In a crawler's drive, this part closes a gear case and carries the drive shaft's right bearing. 400 a year.

Positions are in mm from the drive shaft's axis, along the row of gears and across it:
- Shaft bearing 25 x 52 x 15 at (0, 0). It reaches into a 60.3 hole in a 5 mm steel wall.
- Middle gear's fixed pin, 14 diameter, at (56, 0). It enters by 11.
- Pinion bearing 35 x 55 x 10 at (100, 0), on the gear side.
- Dowel, 6 diameter, at (132, -15).
- Four M6 screws clamp case and reducer on a 70 circle about the pinion, at 45 degrees.
- Four M6 screws come through the wall at (30, ±27), (139, 3) and (139, 23).

The gear case's face lies 12 from the wall. The cover's ledge, 5 thick and welded to the wall along its inner edge, leaves 38 on the negative side of the row and 42 on the positive, less the weld. At peak torque the pin presses with 6.4 kN and the pinion bearing with 4.8 kN. Gear centres must need no setting, and the welded wall must not squeeze the shaft's bearing.

Gear centres that need no setting call for one piece. The shaft bearing's bore is cut first, and the pinion's seat, the pin's hole and the dowel's slot then follow from it in one clamping. I mill the part from 6061. Its body is 12 mm thick to fill the space, and 68 mm wide. The pin presses on 14 x 11 mm of it, which gives 42 MPa at peak.

A 60 mm pilot stands 5 mm proud and enters the wall. It makes the shaft bearing's seat 15.3 mm deep, so 0.3 mm of float remains behind the outer ring and the wall can't clamp it. The pinion's seat is cut 10.3 mm deep from the gear side for the same reason. Each seat keeps a 1.7 mm lip.

The pin locates the plate. A second round hole would fight it over any error in distance, so the dowel gets a slot, 7 x 6.02 mm, that points at the pin. It only stops rotation, 77 mm out.

The reducer's screw heads sink 6.5 mm, clear of the wall. The wall's screws go into tapped holes, so they need no nuts.

The part in CadQuery (millimetres):

```python
"""Gear plate.

The drive shaft's axis is the origin, and the row of gears runs along -x; y runs across it.
z = 0 lies on the gear case's face, and z points toward the wall.
"""

import math
import cadquery as cq

WALL_T = 5
BEARINGS = {608: (8, 22, 7), 6000: (10, 26, 8), 6003: (17, 35, 10), 6205: (25, 52, 15), 6907: (35, 55, 10)}  # bore, outside, width
HOUSING_R = 34
HOUSING_T = 12
HOUSING_PILOT = 60
HOUSING_LIP_D = 44
HOUSING_CORNER = 8
HOUSING_SCREWS, TORQUE_SCREWS, GEAR_PLATE_LEN = [(30, -27), (30, 27)], [(139, 3), (139, 23)], 146  # along the row of gears, and across it
FLOAT = 0.3  # behind each outer ring, so that the welded wall can't pinch the shaft's bearing
MODULE = 2
SHAFT_TEETH, MIDDLE_TEETH, PINION_TEETH = 38, 18, 26
MIDDLE_AT = MODULE * (SHAFT_TEETH + MIDDLE_TEETH) / 2
MOTOR_AT = MIDDLE_AT + MODULE * (MIDDLE_TEETH + PINION_TEETH) / 2
NEEDLE = (14, 20, 12)
DOWEL_D = 6
DOWEL_AT = (132, -15)
DOWEL_SLOT = (DOWEL_D + 1, DOWEL_D + 0.02)  # the gear pin locates the gear plate, and the dowel in this slot keeps it from turning
REDUCER_PCD = 70
REDUCER_SINK = (11, 6.5)
MOUNT_LIP_D = 50
CLEAR = {3: 3.4, 4: 4.5, 5: 5.5, 6: 6.6, 8: 9, 10: 10.5}  # clearance holes


def housing(length, screws):
    """A plate whose pilot stands in the wall and holds the shaft bearing."""
    bore, outside, width = BEARINGS[6205]
    plate = (
        cq.Workplane("XY")  # about the drive shaft; the row of gears runs along -x
        .moveTo(0, -HOUSING_R)
        .threePointArc((HOUSING_R, 0), (0, HOUSING_R))
        .lineTo(-length, HOUSING_R)
        .lineTo(-length, -HOUSING_R)
        .close()
        .extrude(HOUSING_T)
        .edges("|Z and <X")
        .fillet(HOUSING_CORNER)
    )
    pilot = cq.Workplane("XY").circle(HOUSING_PILOT / 2).extrude(HOUSING_T + WALL_T)
    return (
        plate.union(pilot)
        .faces(">Z")
        .workplane(origin=(0, 0, 0))
        .cboreHole(HOUSING_LIP_D, outside, width + FLOAT)
        .faces(">Z")
        .edges()
        .chamfer(0.5)
        .faces(">Z")
        .workplane(origin=(0, 0, 0))
        .pushPoints([(-down, up) for down, up in screws])
        .hole(6)  # M6
    )


def dowel_slot():
    """It points at the gear pin."""
    down, up = DOWEL_AT
    angle = math.degrees(math.atan2(-up, down - MIDDLE_AT))
    return cq.Workplane("XY").pushPoints([(-down, up)]).slot2D(*DOWEL_SLOT, angle).extrude(HOUSING_T)


bore, outside, width = BEARINGS[6907]
# the right housing, drawn out to carry the middle gear's pin and the pinion: their distances need no setting
result = (
    housing(GEAR_PLATE_LEN, [*HOUSING_SCREWS, *TORQUE_SCREWS])
    .faces("<Z")
    .workplane(origin=(-MOTOR_AT, 0, 0))
    .cboreHole(MOUNT_LIP_D, outside, width + FLOAT)
    .faces("<Z")
    .edges(cq.selectors.NearestToPointSelector((-MOTOR_AT, 0, 0)))
    .chamfer(0.5)
    .faces(">Z")
    .workplane(origin=(-MIDDLE_AT, 0, 0))
    .hole(NEEDLE[0])
    .cut(dowel_slot())
    .copyWorkplane(cq.Workplane("XY", origin=(-MOTOR_AT, 0, HOUSING_T)))
    .polarArray(REDUCER_PCD / 2, 45, 360, 4)
    .cboreHole(CLEAR[6], *REDUCER_SINK)
)
```
